- 6,000 a year, four to a racing quadcopter. One spare must fit any corner.
- Job: carries a motor out from the frame, lying between two flat plates.
- Datum: craft centre, x right, y to the nose. For the front right corner, the motor axis is at (73.5, 73.5), and M3 frame screws pass at (14, 27) and (4.5, 19.6).
- The neighbouring arm begins at x = 0. A strap fills y = −10 to 10. A screw head 5.7 mm across sits at (12.75, 12.75), level with the arm.
- Motor: 26.8 mm across, with four M3 threads on a 16 mm circle, at 45 degrees to the line from motor to frame screws. At least three must be used. A 4.7 mm screw head at its centre reaches 0.05 mm below its mounting face.
- A cover 7.2 mm wide lies along the top from 16 to 60 mm from the motor axis.
- Loads at the motor: 19 N upward in flight, 100 N vertical in a knock with no lasting bend.
- When a gate gets past the propeller's blades, the motor itself should not take the first blow head-on.

The knock governs. At the outer frame screw, 75.6 mm from the motor, the arm is 13.3 mm wide less a 3.2 mm hole. At 5 mm thick that gives 100 × 75.6 / (10.1 × 25 / 6) = 180 MPa, well under the 500 MPa at which 7075-T6 yields.

Towards the motor the moment falls, so the arm tapers to about 8.3 mm, which still seats the cover.

It is flat and chamfered 0.4 mm on both faces, so turning it over makes the opposite hand. It is milled from sheet, with a second set-up only for the other chamfer.

One corner of the motor pad points to nose or tail and reaches 31 mm from the motor axis, to meet a gate before the motor does. A corner at 14.3 mm, 0.9 mm beyond the motor, would do so only within about 3 degrees of level: at 40 degrees nose-down, for which the camera is set, the motor's top edge, 16.8 mm above the arm, would lead it by about 10 mm and take an upright post first. At 31 mm the corner leads that edge by 2.4 mm at that angle, and the propeller nut by 0.7 mm. Steeper than about 41 degrees the nut comes first again, and from about 45 the motor's edge does too. The long corner adds about 2.5 g to the arm. A 100 N knock on its tip, 94.7 mm along the arm from the outer frame screw, gives 225 MPa in bending there and about 40 MPa in twist, still well under yield. The pad's flank behind that corner leaves no room for a fourth motor screw, so I use three. A 6.5 mm centre hole clears the motor's screw head. The root is cut square to the craft's centre lines, clear of the next arm and the strap.

The model, in CadQuery:

```python
"""Arm. The origin is on the motor axis, at the underside; x runs outward along the line of the frame screws, y toward the nose or tail."""

import math
import cadquery as cq

DIAGONAL = 208
SPAN = DIAGONAL / 2 / math.sqrt(2)  # each motor axis from the centre lines
POST_X, POST_Y = 14, 27  # standoffs; each arm runs from its motor through one
ARM_ANGLE = math.degrees(math.atan2(SPAN - POST_Y, SPAN - POST_X))
ARM_REACH = math.hypot(SPAN - POST_X, SPAN - POST_Y)
ARM_T = 5
M3_CLEAR = 3.2
ARM_EDGE = 0.4
MOTOR_PCD, MOTOR_RELIEF = 16, 6.5  # 16 x 16 M3 motor pattern
ROOT_PITCH = 12  # from the standoff to the inner root screw
ROOT_GAP, ROOT_END = 0.1, 11.5  # the roots meet in pairs and leave a way for the strap
ARM_INNER = [(-70, -5.7, 50), (-13, -4, 8), (-5.5, -10.8, 3), (0.5, -7.6, 3.5), (7, -11.2, 3), (10.2, -7.4, 3)]
ARM_OUTER = [(22.2, 29.7, 2), (1.8, 10.4, 4), (-9.8, 4.1, 18), (-33, 4.5, 120), (-62, 7, 60), (-72, 7.3, 3)]  # first the guard: its round tip is 31 from the motor axis
ARM_ROOT = [(ROOT_GAP, 27, 1), (ROOT_GAP, ROOT_END, 1), (3.6, ROOT_END, 2)]  # in the frame's x and y


def turned(x, y, angle):
    c, s = math.cos(math.radians(angle)), math.sin(math.radians(angle))
    return x * c - y * s, x * s + y * c


def corner_arcs(corners):
    """For each corner of an outline: where its radius starts, its middle and its end."""
    arcs = []
    for k, (x, y, r) in enumerate(corners):
        here = cq.Vector(x, y)
        a, b = ((cq.Vector(*corners[i % len(corners)][:2]) - here).normalized() for i in (k - 1, k + 1))
        half = a.getAngle(b) / 2
        arcs.append((here + a * (r / math.tan(half)), here + (a + b).normalized() * (r / math.sin(half) - r), here + b * (r / math.tan(half))))
    return arcs


def outline(corners):
    """The closed outline with rounded corners."""
    arcs = corner_arcs(corners)
    wire = cq.Workplane("XY").moveTo(arcs[-1][2].x, arcs[-1][2].y)
    for start, middle, end in arcs:
        wire = wire.lineTo(start.x, start.y).threePointArc((middle.x, middle.y), (end.x, end.y))
    return wire.close()


ARM_OUTLINE = ARM_INNER + ARM_OUTER + [(*turned(x - SPAN, y - SPAN, -ARM_ANGLE), r) for x, y, r in ARM_ROOT]
ARM_HOLES = [(-ARM_REACH, 0), (-ARM_REACH - ROOT_PITCH, 0)]
MOTOR_HOLES = [turned(MOTOR_PCD / 2, 0, 45 + 90 * k) for k in range(4)]
PAD_HOLES = MOTOR_HOLES[:1] + MOTOR_HOLES[2:]  # three screws: the guard's flank leaves no room for a fourth

result = (
    outline(ARM_OUTLINE)
    .extrude(ARM_T)
    .faces("<Z or >Z")
    .edges()
    .chamfer(ARM_EDGE)
    .faces(">Z")
    .workplane(origin=(0, 0, 0))
    .hole(MOTOR_RELIEF)
    .pushPoints(PAD_HOLES + ARM_HOLES)
    .hole(M3_CLEAR)
)
```
